- Toothed pulley for two 1:1 belt drives in a robot's wrist; the same piece serves both ends of both belts.
- Belts: HTD 5M, 9 mm wide, on centres of 175 and 225 mm, adjustable by about 2 mm. Stock lengths preferred.
- Shafts: Ø8 with a 2 mm key, at least 8 mm long over its round ends, standing 0.8 mm proud. Datum is the shaft's end: the belt runs from 2 to 11 mm behind it, and the nearest bearing begins 13 mm behind it. Only that bearing's inner ring, Ø11.7 outside, may be touched.
- A cover leaves a room of 30 mm radius round each shaft.
- Peak torque 0.96 N m, at up to about 4,500 rpm.
- One pulley of each pair faces the other way round.
- Must come off for a belt or motor change.
- 1,600 a year.

With 20 teeth the belts come out at 2 × 175 + 100 = 450 mm and 2 × 225 + 100 = 550 mm, both stock lengths. The outside diameter is 30.7 mm, well inside the cover.

The pulley is turned from 6061-T6 and bored Ø8 H7. The grooves are then milled and the keyway broached. It has one rim, Ø34.7 and 1.5 mm thick. The other end is open, so a Ø3 end mill, held parallel to the bore, enters there. It fits the grooves' 1.6 mm radius and, going 11 mm deep, cuts them at full depth right up to the rim. As the two pulleys of a pair face opposite ways, their rims guide the belt from both sides.

The key drives. Its round ends bear nothing, so at 0.96 N m it presses with 240 N on 0.8 × 6 mm, or 50 MPa, which the alloy bears easily. An M3 set screw only stops the pulley from sliding. It enters through the bottom of a tooth groove, sits below it and bears on the key.

The model, in FreeCAD:

```python
"""Pulley. The rim's outer face is at z = 0 and the open end at z = 13.

It sits flush with the end of its shaft: with the rim's face on a driven shaft, with the open end on a motor's.
"""

import math
import FreeCAD as App
import Part
from FreeCAD import Vector

LEAD_IN = 0.5


def seat(level, d, depth):
    """An H7 bore with a lead-in."""
    r = d / 2
    hole = Part.makeCylinder(r, depth, Vector(0, 0, level - depth))
    return hole.fuse(Part.makeCone(r, r + LEAD_IN, LEAD_IN, Vector(0, 0, level - LEAD_IN)))


KEYS = {8: (2, 0.8), 11: (4, 1.5), 19: (6, 2.5), 22: (6, 2.5), 38: (5, 1.1), 56: (8, 3)}  # DIN 6885, the low form on 38: width, and height above the shaft
KEY_PLAY = 0.03
TOOTH_PITCH = 5
PITCH_LINE = 0.57
SMALL_TEETH = 20
GROOVE_R, GROOVE_DEPTH, TIP_R = 1.6, 2.1, 0.45
PULLEY_RIM, PULLEY_FACE, PULLEY_LENGTH = 1.5, 11, 13
SHAFT_D = 8


def keyway(d, start, end, play=0.0):
    width, height = KEYS[d]
    return Part.makeBox(width / 2 + height + 10 * play, width + play, end - start,
                        Vector(d / 2 - width / 2, -width / 2 - play / 2, start))


def pulley_r(teeth):
    return teeth * TOOTH_PITCH / math.tau - PITCH_LINE


def groove_centres(teeth):
    """The middle of the bottom of the groove on +x, and of the tip radius on its +y side."""
    deep, rim = pulley_r(teeth) - GROOVE_DEPTH + GROOVE_R, pulley_r(teeth) - TIP_R
    x = (rim ** 2 - (GROOVE_R + TIP_R) ** 2 + deep ** 2) / (2 * deep)
    return Vector(deep, 0, 0), Vector(x, math.sqrt(rim ** 2 - x ** 2), 0)


def pulley_teeth(teeth):
    """Round-bottomed grooves that run into the rim with a radius, one of them on +x."""
    bottom, tip = groove_centres(teeth)
    inward, outward = (bottom - tip).normalize(), Vector(tip).normalize()
    flank = [tip + way.normalize() * TIP_R for way in (inward, inward + outward, outward)]
    other = [Vector(p.x, -p.y, 0) for p in flank]
    r, half = pulley_r(teeth), math.pi / teeth
    land = Vector(r * math.cos(half), r * math.sin(half), 0)
    following = App.Rotation(Vector(0, 0, 1), 360 / teeth).multVec(other[2])
    arcs = [other[::-1], (other[0], bottom - Vector(GROOVE_R, 0, 0), flank[0]), flank, (flank[2], land, following)]
    edges = []
    for i in range(teeth):
        turn = App.Rotation(Vector(0, 0, 1), 360 * i / teeth)
        edges += [Part.Arc(*[turn.multVec(p) for p in arc]).toShape() for arc in arcs]
    face = Part.Face(Part.Wire(edges))
    face.translate(Vector(0, 0, PULLEY_RIM))
    return face.extrude(Vector(0, 0, PULLEY_FACE))


bore = SHAFT_D
r = pulley_r(SMALL_TEETH)

rim = Part.makeCylinder(r + 2, PULLEY_RIM)
hub_start = PULLEY_RIM + PULLEY_FACE
hub = Part.makeCylinder((bore + 3) / 2, PULLEY_LENGTH - hub_start, Vector(0, 0, hub_start))
pulley = rim.fuse(pulley_teeth(SMALL_TEETH)).fuse(hub).removeSplitter()

SMALL_PULLEY_SCREW = Part.makeCylinder(3 / 2, r - 3, Vector(3, 0, 7), Vector(1, 0, 0))

pulley = pulley.cut(seat(PULLEY_LENGTH, bore, PULLEY_LENGTH))
pulley = pulley.cut(SMALL_PULLEY_SCREW)
pulley = pulley.cut(keyway(bore, 0, PULLEY_LENGTH, KEY_PLAY))

result = pulley
Part.show(result)
```
